We need the deeper half of a clamshell carrying case, 50,000 a year. It protects a camera kit from knocks and light rain.

Datum: the rim's plane and the centre of its outline.
- The other half's rim is 232 x 168 mm with 30 mm corners; the two must match.
- A sewn seam runs round the rim, up to 2 mm thick and 5.6 mm high. It must lie flush with the outer face.
- Padding inside: 219 x 155 mm (corners 23.5), cut off straight 6 mm short along the handle's wall to leave room for the handle's bar, down to 18.5 mm below the rim, then 205 x 141 mm (corners 16.5) down to 30.5 mm.
- A handle sits on one long wall. Its four 5.8 mm bosses pass through at x = ±51 and ±77.5 mm, 17.3 mm from the rim. It pulls with 100 N, spread inside by a bar of 166 x 14 mm.
- The case stands on the opposite long wall.

The shell has to be skin, cushion and lining at once, so I press it from one heated laminate: PU leather 0.5, EVA foam 4 and knit 0.5 mm, 5 mm in all. With 30.5 mm of padding inside, that makes it 35.5 mm deep.

Pressing wants an even wall, draft and generous radii. Three walls lean 4 degrees. The wall it stands on leans only 1 degree, so the case stands nearly upright. The edge round the crown has an 11 mm radius, which leaves a 6 mm radius inside and a flat large enough for the lower padding.

At the rim the mould pinches the wall to 3 mm over a height of 5.6 mm. The 2 mm step takes the seam, and a 1 mm radius eases its shoulder.

Four 6 mm holes are pierced for the bosses. The soft wall can't hold a fastener itself, but under the bar it sees only about 0.05 MPa (100 N on some 2,200 mm²).

The part in FreeCAD (millimetres):

```python
"""Base shell. Pierced for the handle's four bosses.

It lies upside down: the rim on z = 0, the crown toward +z and the handle's wall toward +y.
"""

import FreeCAD as App
import Part
from FreeCAD import Vector
from math import cos, radians, sin, tan

LENGTH, HEIGHT, CORNER, DRAFT = 232, 168, 30, 4
BASE = (35.5, 11)
STAND_DRAFT = 1  # of the wall that the case stands on
WALL = 5  # one laminated sheet: PU leather 0.5, EVA foam 4 and knit 0.5
RIM_GAP = 4.5  # from the zipper's middle to each rim
SEAM_L, SEAM_DEPTH, SHOULDER_R = 5.6, 2, 1  # the mould pinches a step into the rim, in which the seam lies flush
SLOPE, STAND_SLOPE = tan(radians(DRAFT)), tan(radians(STAND_DRAFT))
HANDLE_Y = 22
BOSS_X = (51, 77.5)
WALL_HOLE = 6
SQUEEZE = 0.5  # the screws draw the housings into the soft wall until their bosses seat on the backing bar
BOSS_L = WALL - SQUEEZE
SCREWS = [side * x for side in (1, -1) for x in BOSS_X]
PIERCE_Z = HANDLE_Y - RIM_GAP - (SQUEEZE + BOSS_L / 2) * sin(radians(DRAFT))


def outline(out, sink=0, z=0):
    """The rim's outline at height z, moved outward; its bottom side lies sink further in."""
    x, y = LENGTH / 2 - CORNER, HEIGHT / 2 - CORNER
    centres = [(x, y), (-x, y), (-x, sink - y), (x, sink - y)]
    arcs = [
        Part.makeCircle(CORNER + out, Vector(cx, cy, z), Vector(0, 0, 1), 90 * i, 90 * (i + 1))
        for i, (cx, cy) in enumerate(centres)
    ]
    edges = []
    for arc, following in zip(arcs, arcs[1:] + arcs[:1]):
        edges += [arc, Part.makeLine(arc.Vertexes[-1].Point, following.Vertexes[0].Point)]
    return Part.Wire(edges)


def edges_at(shape, z):
    """The edges that lie level at height z."""
    return [e for e in shape.Edges if all(abs(v.Z - z) < 1e-4 for v in e.Vertexes)]


def dome(shell, inset):
    """All that lies more than inset under a shell's outer face."""
    depth, edge = shell
    sections = [
        outline(-inset / cos(radians(DRAFT)) - z * SLOPE, z * (STAND_SLOPE - SLOPE), z)
        for z in (0, depth - inset)
    ]
    body = Part.makeLoft(sections, True, True)
    return body.makeFillet(edge - inset, edges_at(body, depth - inset))


def pressing(shell):
    """All that lies within a shell's outer face, with the step for the seam round its rim."""
    rim = Part.Face(outline(-SEAM_DEPTH)).extrude(Vector(0, 0, SEAM_L))
    below = Part.makeBox(2 * LENGTH, 2 * HEIGHT, 2 * SEAM_L, Vector(-LENGTH, -HEIGHT, -SEAM_L))
    body = dome(shell, 0).cut(below)
    return body.makeFillet(SHOULDER_R, edges_at(body, SEAM_L)).fuse(rim)


holes = [
    Part.makeCylinder(WALL_HOLE / 2, 4 * WALL, Vector(x, HEIGHT / 2 - 2 * WALL, PIERCE_Z), Vector(0, 1, 0))
    for x in SCREWS
]

result = pressing(BASE).cut(dome(BASE, WALL)).cut(holes)
Part.show(result)
```
